The step counter of a home stepper sits on top of a post between the user's feet, and this part is its top face. Its underside, the datum, lies on a case 51 mm square; a circuit board is 5.5 mm below. From the centre, a 25 x 14 x 2.2 mm display glass lies 5.5 mm to the front against the underside, on two rubber contact strips along its front and rear edges, 28 x 2 mm and 3.8 mm high, that need about 0.5 mm of squeeze, and a 10.4 x 7 mm push button with a foot of 10.5 x 10 mm comes up 13 mm to the rear. Two 2.2 mm tapping screws come from below at 15.5 mm each way, in opposite corners; expect sweat and knocks, and 100,000 a year.

The display works only if its strips are squeezed evenly, so the cover has to set their height itself. Two screw posts reach 5.5 mm down and land on the board. Between glass and board that leaves 3.3 mm for the 3.8 mm strips, whatever the screws' torque.

A fence 4 mm deep, with walls at least 1.1 mm thick, surrounds the glass and strips. It has 0.2 mm of play a side and stops 1.5 mm above the board. It keeps the strips upright and on their contacts.

The plate is 51 mm square and 1.8 mm thick, with slanted sides. Its window of 22 x 9 mm overlaps the glass on every side, so the glass can't be pushed out. The button's slot is 11 x 7.5 mm, which lets it move but holds back its foot. The plate alone doesn't keep sweat out: it can run in through the gap of 0.25 mm round the button and creep past the glass, to the strips and the board. So a clear polyester film covers both openings. It is 50 mm square with corners of 3 mm radius and 0.2 mm thick, and is glued down all over but for the window, the slot and a margin of 3 mm round the slot. Over that margin it rises to a dome 1.5 mm high inside, since the button stands 1.3 mm above the plate and has to move. The film is bought cut and formed, with the glue on its back.

But for the film, the cover is one ABS moulding, tough enough for knocks. The fence and the posts have draft and point the same way, so the mould needs no slides. The posts have 1.74 mm holes, in which the screws cut their own thread.

The part in CadQuery (millimetres):

```python
"""Counter cover, without its film. Its underside, the datum, is at z = RIM_H; +Y points to the rear."""

import cadquery as cq

BEZEL_W = 51
RIM_H = 2.2
COVER_T = 1.8
BOARD_T = 1.2
BOARD_Z = -4.5
COUNTER_SCREWS = ((15.5, 15.5), (-15.5, -15.5))
BOARD_TOP = BOARD_Z + BOARD_T
LCD_W = 25
LCD_H = 14
LCD_Y = -5.5
ZEBRA_W = 2
ZEBRA_L = 28
BUTTON_AT = (0, 13)
BUTTON_W = 10.5
BUTTON_H = 7


def turned(*profile):
    """A profile of (radius, z) revolved about Z."""
    return cq.Workplane("XZ").polyline(profile).close().revolve(360, (0, 0, 0), (0, 1, 0))


bezel = cq.Sketch().rect(BEZEL_W, BEZEL_W).vertices().fillet(3)
cover = (
    cq.Workplane("XY", origin=(0, 0, RIM_H))
    .placeSketch(bezel)
    .extrude(COVER_T, taper=4)
)
button = (
    cq.Workplane("XY", origin=(*BUTTON_AT, RIM_H))
    .slot2D(BUTTON_W + 0.5, BUTTON_H + 0.5)
    .extrude(COVER_T)
)
cover = cover.cut(button)

# a fence round the display and its strips
fence = (
    cq.Workplane("XY", origin=(0, LCD_Y, RIM_H))
    .rect(ZEBRA_L + 2.8, LCD_H + 2.8)
    .extrude(BOARD_TOP + 1.5 - RIM_H, taper=0.7)
)
strip_y = (LCD_H - ZEBRA_W) / 2
display = (
    cq.Sketch()
    .rect(LCD_W + 0.4, LCD_H + 0.4)
    .push([(0, -strip_y), (0, strip_y)])
    .rect(ZEBRA_L + 0.4, ZEBRA_W + 0.4)
    .reset()
    .clean()
)
pocket = (
    cq.Workplane("XY", origin=(0, LCD_Y, BOARD_TOP + 1.5))
    .placeSketch(display)
    .extrude(RIM_H - BOARD_TOP - 1.5, taper=0.7)
)
window = (
    cq.Workplane("XY", origin=(0, LCD_Y, BOARD_TOP))
    .rect(LCD_W - 3, LCD_H - 5)
    .extrude(RIM_H + COVER_T - BOARD_TOP)
)
cover = cover.union(fence).cut(pocket).cut(window)

post = turned((0.87, BOARD_TOP), (2.3, BOARD_TOP), (2.4, RIM_H), (0.87, RIM_H))
for x, y in COUNTER_SCREWS:
    cover = cover.union(post.translate((x, y, 0)))

result = cover
```
